A motor's rotor has eight iron poles, built from thin sheets, and each must be tied to the end plates at both ends. The tie passes through 5.1 mm holes on a 56 mm circle, in 110 mm of sheets and a 4 mm plate at either end. Varnish, baked, bonds the sheets to one another, and in each sheet a thin ring at the bore, 0.5 mm at its narrowest, joins the poles. At 3000 rpm each pole with its magnets pulls outward with about 0.9 kN, and the peak torque of 29 N m adds 130 N sideways. Fixed parts stand 3 mm behind the rear plate, and the brake's hub is 5 mm ahead of the front one. It has to stay tight for the motor's life; 160,000 a year.

A plain rod with a head at each end does this without threads that could work loose. The shank is 5 mm and grips 118 mm, the sheets and both plates. Shared between its two ends, the load is about 450 N on 19.6 mm², a shear of 23 MPa. This counts on the rings and the bond, which make each pole a stiff block that the rod need hold only at its ends. With neither, the pull would bend the rod between the plates, at up to about 1000 MPa, and it would give way.

One head is formed from wire by cold heading, which suits the number. The rod goes through the stack, and its other end is staked over the rear plate. Stainless 304 is ductile enough for both. But it grows more with heat than the iron does: a rod staked cold would be about 0.06 mm slack in a rotor 100 K warmer. So the rods must be staked while the stack is still at 150 °C from the baking, hotter than it runs. As they cool they pull tight, at about 120 MPa at most, which 304 bears.

Both heads are 7.5 mm across and 1.5 mm high. That leaves a bearing rim of 1.2 mm round the hole, and 1.5 mm of air to the fixed parts behind the rotor. The 0.1 mm of play in the holes lets the sheets slide down over the rods.

The model, in OpenSCAD:

```openscad
// Rotor rod.

$fn = 96;

LAMINATIONS = 220;
LAMINATION_T = 0.5;
STACK_L = LAMINATIONS * LAMINATION_T;
END_PLATE_T = 4;
ROD_D = 5;
ROD_HEAD = 7.5;
ROD_HEAD_H = 1.5;
ROD_GRIP = STACK_L + 2 * END_PLATE_T;
eps = 0.01;

module rod() {
    translate([0, 0, -eps])
        cylinder(d = ROD_D, h = ROD_GRIP + 2 * eps);
    for (z = [-ROD_HEAD_H, ROD_GRIP])
        translate([0, 0, z])
            cylinder(d = ROD_HEAD, h = ROD_HEAD_H);  // one head is formed, the other staked
}

rod();
```
